On top of this quadcopter sits a 700 g battery, held by a strap. Design the plate it rides on. Measured from the board stack's centre, x to the tail, the plate rests on six supports at one height, threaded M3: (-31.3, ±13), (35, ±17.3) and (99.5, ±13.7) mm. The screws come from above. Their button heads stand 1.65 mm proud, and a 2 mm rubber pad, stuck on the plate, keeps the battery off them. The pad will be cut to leave the plate's vents and slots open.

A 10 g landing loads the plate with 69 N, at worst midway between supports. A video unit under x = 68 gives off heat, which should get out upward where the battery leaves room. In front, a higher deck begins, so stay behind x = -35.5. At the tail, two video antennas stand up from x = 102.2, 3.5 to 8.9 mm to each side of the centre line, and must stay clear. The strap and some cable ties need places to pass. Weight sits high here, so keep it down. 1,500 a year.

The longest bay between supports is 66.3 mm, so 69 N in its middle gives 69 x 66.3 / 4 = 1,140 N mm. Phenolic laminate 3 mm thick carries that cheaply. At the strap slots 23.7 mm of solid width is left, with a modulus of 35.5 mm³, and the stress is 32 MPa against about 100. Aluminium of the same thickness would weigh about twice as much.

The plate is routed from sheet. It is 30.6 mm wide over the front bay, where a strap can also wrap round its edges, and 37.4 mm over the video unit. It swells round the middle supports to leave laminate beside the screws.

Triangular vents over the unit save mass and let heat out where the battery does not cover them, with straight ribs between them. Two slanted slots take a narrow strap, and two small ones take ties. Screw holes are 3.2 mm, opened to 3.8 mm on top, where the screws enter.

The model, in build123d:

```python
"""Top plate."""

import math
from build123d import *

PLATE_T = 3
M3_CLEAR = 3.2
LEAD_IN = 0.3
M3_MOUTH_D = M3_CLEAR + 2 * LEAD_IN  # on the side that the screw comes from
CAGE_GAP = 20  # micro camera standard, 19 to 20 wide
CAGE_T = 6
CAGE_Y = (CAGE_GAP + CAGE_T) / 2
LEG_SCREW = (-31.3, CAGE_Y)
MID_POST = (35, 17.3)
REAR_POST = (99.5, 13.7)
TOP_HALF = [(-31.5, 5, 6), (-34.9, 10, 2), (-34.9, 16.7, 3), (-24, 16.7, 4), (-21, 15.3, 4), (27.5, 15.3, 2), (31, 21.2, 3), (39, 21.2, 3),
            (42, 18.7, 3), (96, 18.7, 10), (103.7, 17, 3.5), (103.7, 10.5, 3), (100.5, 7.5, 3)]
LONG_VENT = [(14, 4.7, 1.5), (41.5, 4, 1.5), (41.5, 9.7, 1.5), (28, 9.7, 20), (14, 8, 1.5)]
SMALL_VENTS = [[(48, 3.3, 1.5), (59.5, 3.3, 1.5), (48, 11.3, 1.5)],
               [(62, 9.7, 1.5), (75.5, 9.7, 1.5), (68.5, 3, 1.5)]]
TAIL_VENT = [(78.5, 3, 1.5), (87, 3, 1.5), (87, 11, 1.5)]
STRAP_SLOT_AT, STRAP_SLOT, STRAP_SLOT_ANGLE = (-1.5, 5.8), (11, 3), -30
TIE_SLOT_AT, TIE_SLOT = (-12.5, 10.7), (6, 3)


def outline(corners):
    """The face inside a polygon whose corners are rounded, each to its own radius."""
    if sum(a[0] * b[1] - a[1] * b[0] for a, b in zip(corners, corners[1:] + corners[:1])) < 0:
        corners = corners[::-1]
    points = [Vector(c[0], c[1]) for c in corners]
    bends = []
    for k, (p, corner) in enumerate(zip(points, corners)):
        radius = corner[2] if len(corner) > 2 else 0
        back, ahead = (points[k - 1] - p).normalized(), (points[(k + 1) % len(points)] - p).normalized()
        half = math.radians(back.get_angle(ahead)) / 2
        reach, rise = radius / math.tan(half), radius / math.sin(half) - radius
        bends.append((p + back * reach, p + (back + ahead).normalized() * rise, p + ahead * reach) if radius else (p,))
    edges = []
    for bend, following in zip(bends, bends[1:] + bends[:1]):
        if len(bend) == 3:
            edges.append(Edge.make_three_point_arc(*bend))
        edges.append(Edge.make_line(bend[-1], following[0]))
    return Face(Wire(edges))


def mirrored(corners):
    return [(c[0], -c[1], *c[2:]) for c in reversed(corners)]


def both_halves(half):
    return [*half, *mirrored(half)]


def pairs(*places):
    """Each place, and its twin on the left side."""
    return [(x, side * y) for x, y in places for side in (1, -1)]


def slanted_pair(x, y, angle):
    return [Location((x, side * y), side * angle) for side in (1, -1)]


POST_SCREWS = pairs(LEG_SCREW, MID_POST, REAR_POST)


def vents(shapes):
    return [outline(corners) for shape in shapes for corners in (shape, mirrored(shape))]


with BuildPart() as part:
    with BuildSketch():
        add(outline(both_halves(TOP_HALF)))
        add(vents([LONG_VENT, *SMALL_VENTS, TAIL_VENT]), mode=Mode.SUBTRACT)
        with Locations(*slanted_pair(*STRAP_SLOT_AT, STRAP_SLOT_ANGLE)):
            SlotOverall(*STRAP_SLOT, mode=Mode.SUBTRACT)
        with Locations(*pairs(TIE_SLOT_AT)):
            SlotOverall(*TIE_SLOT, mode=Mode.SUBTRACT)
    extrude(amount=PLATE_T)
    with Locations(*[(*p, PLATE_T) for p in POST_SCREWS]):
        CounterSinkHole(M3_CLEAR / 2, M3_MOUTH_D / 2, counter_sink_angle=90)

result = part.part
```
